Through the middle of a robot arm's joint run two 2.6 mm power cores and a 3 mm bus cable. They need a smooth guard against the motor shaft, which spins round them at up to 2,500 rpm. The same part carries the output's angle back to an encoder, so it turns with the output, 175 degrees each way. Take the output flange's inner face as zero. The flange has a 20 mm bore, 10 mm deep, in front of it. Behind it come the reducer's 29 mm bore, from 54.5 mm the motor shaft's 27 mm bore with a ball bearing of 20 mm bore in it from 74.3 to 78.3 mm, and then the shaft's 21 mm bore. The encoder ring, also 20 mm in bore, has a lip that must rest at 118.7 mm; a set screw holds it. Loads are only bearing drag. 120 a year.

The encoder reads true only if this part sits at a fixed depth and cannot twist on the flange. So I give it a shoulder that seats on the flange's inner face, and bond the 10 mm long nose in front of it into the bore. The nose is 19.96 mm across, which leaves room for a film of glue.

It starts as drawn 6061 tube, 22 mm outside and 17 mm inside, and only the ends are turned. The middle keeps its 22 mm, which makes the shoulder and still clears the reducer's bore by 3.5 mm all round, and the shaft's 27 mm bore by 2.5 mm.

From 73.3 mm back the outside is 19.99 mm, a sliding fit in the bearing and the encoder ring. It also runs 0.5 mm clear of the spinning shaft. The step ends 1 mm before the bearing, so the tube never pushes on it. The rear face at 118.7 mm sets the encoder's gap. The wall there is 1.5 mm, and the 17 mm bore leaves the three cables loose enough to twist.

Sharp edges at the ends of the bore would chafe the cables as they twist, so I round both to 0.5 mm and have them polished. The rear face still gives the encoder ring's lip a seat 0.7 mm wide. The lip's own bore is 17.4 mm, so it stands 0.3 mm inside the rim of the rounded edge, and cables that bend outward there rub on the lip. I therefore ask the ring's designer to round the lip's rear edge to 0.5 mm and polish it too.

The model, in FreeCAD:

```python
"""Large cable tube. z points to the rear; the output flange's inner face, the brief's zero, lies at z = -62."""

import FreeCAD as App
import Part
from FreeCAD import Vector

RUNNING_GAP = 0.5  # between a housing's front and the next neck


class LARGE:
    front = -60
    spigot = 11.5
    output = -62
    input, input_bolt, input_length = -7.5, 3, 30
    back = 35
    brake = 15
    tube_r, tube_wall, tube_stock_r, steady = 10, 1.5, 11, "6704"


BEARINGS = {"6704": (20, 27, 4, 23)}
ENCODER_HEIGHT = 7
ENCODER_LIP = 0.8
BORE_ROUND = 0.5  # at both ends of the bore, polished: the cables twist against these edges

j = LARGE
j.face = j.front - RUNNING_GAP  # where the next neck seats on the output flange
j.drum = j.input + j.input_length - 1.4 * j.input_bolt
j.encoder = j.back + j.brake + 0.5
j.steady_back = j.drum - 2  # the cable tube's bearing lies inside the motor shaft's drum
j.steady_z = j.steady_back - BEARINGS[j.steady][2]
j.tube_end = j.encoder + ENCODER_HEIGHT - ENCODER_LIP


def half_section(points):
    """The face to revolve about z, from (radius, z) corners; a third number chamfers that corner."""
    corners = chamfered(points)
    return Part.Face(Part.makePolygon(corners + corners[:1]))


def chamfered(points):
    out = []
    for before, corner, after in zip(points[-1:] + points[:-1], points, points[1:] + points[:1]):
        here = Vector(corner[0], 0, corner[1])
        if len(corner) > 2:
            out += [here + (Vector(p[0], 0, p[1]) - here).normalize() * corner[2] for p in (before, after)]
        else:
            out.append(here)
    return out


def cable_tube_profile(j):
    """Its shoulder seats on the output flange; its rear journal slides into the bearing and carries the output encoder's ring."""
    bore_r, glued_r, journal_r, front, journal = j.tube_r - j.tube_wall, j.tube_r - 0.02, j.tube_r - 0.005, j.face - j.spigot, j.steady_z - 1
    return [(bore_r, front), (glued_r, front, 0.3), (glued_r, j.output), (j.tube_stock_r, j.output), (j.tube_stock_r, journal), (journal_r, journal), (journal_r, j.tube_end, 0.3), (bore_r, j.tube_end)]


part = half_section(cable_tube_profile(j)).revolve(Vector(0, 0, 0), Vector(0, 0, 1), 360)
bore_edges = [e for e in part.Edges if isinstance(e.Curve, Part.Circle) and abs(e.Curve.Radius - (j.tube_r - j.tube_wall)) < 0.001]
part = part.makeFillet(BORE_ROUND, bore_edges)

result = part
Part.show(result)
```
